The fuselage of an unmanned aeroplane consists of two half shells of 1.5 mm ASA that butt on the centre line, and this part joins them from inside along the short piece of roof between the firewall's rear face, at y = 0, and the rim of a hatch, at y = 71 mm. The roof's inside is almost level across, falling about 0.4 mm at 12 mm from the centre, and it climbs about 15 mm from front to rear. At 120 km/h a pressure of 680 Pa lifts each roof half with about 7 N, the skins see -15 to +60 °C, and 200 parts are needed a year.

The strip has to follow a roof that climbs and is slightly crowned, so I vacuum-form it from ASA. The same plastic as the shells expands with them and takes the same adhesive.

It is 24 mm wide, which gives each shell a lap of about 12 mm. Over a length of 70.6 mm that is some 847 mm² a side, so 7 N loads the bond with less than 0.01 MPa. Width is therefore set by easy placing on the seam, not by strength.

The wall is 1.2 mm. Its outer face lies 0.15 mm inside the shells, which leaves room for the adhesive. Each end stops 0.2 mm short of its neighbour, so firewall and rim go in beside it without trimming.

The model, in FreeCAD:

```python
"""Roof strip, where it lies in the aeroplane: y runs aft, z up, and the seam is at x = 0. The firewall's rear face is at y = 264."""

import math
import FreeCAD as App
import Part
from FreeCAD import Vector

WALL = 1.5
GLUE = 0.15  # bond line between a skin and what it is laid on
STRIP_T = 1.2
STRIP_HALF = 12
PLAY = 0.2  # gap at each end, to the firewall and to the hatch's rim
THRUST_Z = 382
FIREWALL_Y = 255
BODY_ROWS = [
    (-8, 55, 437, 327, 382, 2, 2, 2, 2),
    (0, 58, 440, 324, 382, 2, 2, 2, 2),
    (9, 65, 442, 321, 382, 2.05, 2.05, 2.05, 2.05),
    (20, 86, 444, 317, 382, 2.3, 2.2, 2.3, 2.2),
    (33, 110, 447, 311, 382, 2.8, 2.6, 2.7, 2.5),
    (46, 126, 451, 305, 382, 3.2, 2.9, 3, 2.7),
    (62, 136, 455, 297, 382, 3.5, 3.1, 3.2, 2.9),
    (84, 141, 460, 287, 382, 3.7, 3.1, 3.3, 2.9),
    (160, 144, 475, 262, 382, 4, 2.8, 3.5, 2.8),
    (255, 145, 491, 244, 382, 4.4, 2.5, 3.7, 2.8),
    (350, 146, 511, 238, 382, 6.5, 2.2, 3.8, 2.8),
    (450, 146, 529, 238, 382, 9, 2, 3.8, 2.8),
    (550, 145, 534, 241, 380, 10, 2, 3.8, 2.8),
    (650, 142, 526, 246, 377, 8.5, 2, 3.7, 2.8),
    (750, 135, 510, 253, 373, 6, 2, 3.5, 2.7),
    (850, 125, 489, 261, 369, 3.8, 2, 3.1, 2.5),
    (950, 111, 468, 269, 364, 2.6, 2, 2.7, 2.3),
    (1058, 96, 447, 276, 360, 2.1, 2, 2.4, 2.2),
    (1110, 88, 439, 279, 358, 2.05, 2, 2.4, 2.2),
]
SEAM_DRAFT = (0.6, 22)  # the flat sides, top and belly fall away so much over so far from their parting lines
FRONT_HATCH = dict(front=355, bow=10)
LAP = 10
FIREWALL_T = 9


def sin(degrees):
    return math.sin(math.radians(degrees))


def cos(degrees):
    return math.cos(math.radians(degrees))


def mix(a, b, share):
    return a + (b - a) * share


def ease(value, start, end):
    t = min(max((value - start) / (end - start), 0), 1)
    return t * t * (3 - 2 * t)


def fair(rows, knots):
    """A function that runs smoothly through the rows, which stand at the knots."""
    steps = [b - a for a, b in zip(knots, knots[1:])]
    rates = [[(v - u) / h for u, v in zip(a, b)] for a, b, h in zip(rows, rows[1:], steps)]
    inner = [[(p * k + q * h) / (h + k) if p * q else 0 for p, q in zip(a, b)] for a, b, h, k in zip(rates, rates[1:], steps, steps[1:])]
    slopes = [rates[0], *inner, rates[-1]]

    def row(s):
        k = min(max(sum(knot <= s for knot in knots) - 1, 0), len(steps) - 1)
        t, h = (s - knots[k]) / steps[k], steps[k]
        return [(1 + 2 * t) * (1 - t) ** 2 * a + t * (1 - t) ** 2 * h * p + t * t * (3 - 2 * t) * b + t * t * (t - 1) * h * q
                for a, b, p, q in zip(rows[k], rows[k + 1], slopes[k], slopes[k + 1])]
    return row


def oval(angle, above, below):
    """Across and up, -1 to 1, on a section that is fuller than an ellipse; the angle runs from the top."""
    across, up = sin(angle), cos(angle)
    side, crown = above if up > 0 else below
    r = 1.2
    for _ in range(12):
        p, q = abs(r * up) ** side, abs(r * across) ** crown
        r -= r * (p + q - 1) / (side * p + crown * q)
    return r * across, r * up


BODY_KNOTS = [0]
for a, b in zip(BODY_ROWS, BODY_ROWS[1:]):
    BODY_KNOTS.append(BODY_KNOTS[-1] + math.hypot(b[0] - a[0], b[1] - a[1]))
body_row = fair(BODY_ROWS, BODY_KNOTS)


def body_point(s, angle):
    y, half, top, bottom, mid, *full = body_row(s)
    across, up = oval(angle, full[:2], full[2:])
    high, draft = top - mid if up > 0 else mid - bottom, SEAM_DRAFT[0] * ease(y, 20, 70) * (1 - ease(y, 850, 1020))
    return Vector(across * (half - draft * math.tanh(abs(up) * high / SEAM_DRAFT[1])), y, mid + up * (high - draft * math.tanh(abs(across) * half / SEAM_DRAFT[1])))


def outward(point, s, angle):
    along, around = point(s + 0.5, angle) - point(s - 0.5, angle), point(s, angle + 0.2) - point(s, angle - 0.2)
    return around.cross(along).normalize()


def hull(point, start, end, count, inset, arc, back, step=5.625):
    """The solid through evenly spaced sections of a surface, moved inward along its normal by inset.
    A section is an arc, closed by straight lines that run back from its ends."""
    wires, steps = [], round((arc[1] - arc[0]) / step)
    for i in range(count):
        s, points = mix(start, end, i / (count - 1)), []
        axis = (point(s, 0) - point(s, 180)).cross(Vector(1, 0, 0)).normalize()
        for k in range(steps + 1):
            way = outward(point, s, arc[0] + k * step)
            if i in (0, count - 1):  # the end sections stay flat
                way = way - axis * way.dot(axis)
            points.append(point(s, arc[0] + k * step) - way * inset)
        curve = Part.BSplineCurve()
        curve.interpolate(Points=points, Parameters=[float(k) for k in range(steps + 1)])
        corners = [points[-1], points[-1] + back, points[0] + back, points[0]]
        edges = [curve.toShape()]
        edges += [Part.LineSegment(a, b).toShape() for a, b in zip(corners, corners[1:])]
        wires.append(Part.Wire(edges))
    return Part.makeLoft(wires, True, False, False, 8)


LEFT_HALF = dict(arc=(-11.25, 191.25), back=Vector(-40, 0, 0))


def cabin_body(inset=0.0):
    """The left half of the fuselage."""
    return hull(body_point, BODY_KNOTS[9] - 12, BODY_KNOTS[-1], 24, inset, **LEFT_HALF)


span = (FIREWALL_Y + FIREWALL_T, FRONT_HATCH["front"] - FRONT_HATCH["bow"] - LAP)
heights = (THRUST_Z, 600)

block = Part.makeBox(2 * STRIP_HALF, span[1] - span[0] - 2 * PLAY, heights[1] - heights[0],
                     Vector(-STRIP_HALF, span[0] + PLAY, heights[0]))
strip = cabin_body(WALL + GLUE).common(block)
strip = strip.cut(cabin_body(WALL + GLUE + STRIP_T))

result = strip
Part.show(result)
```
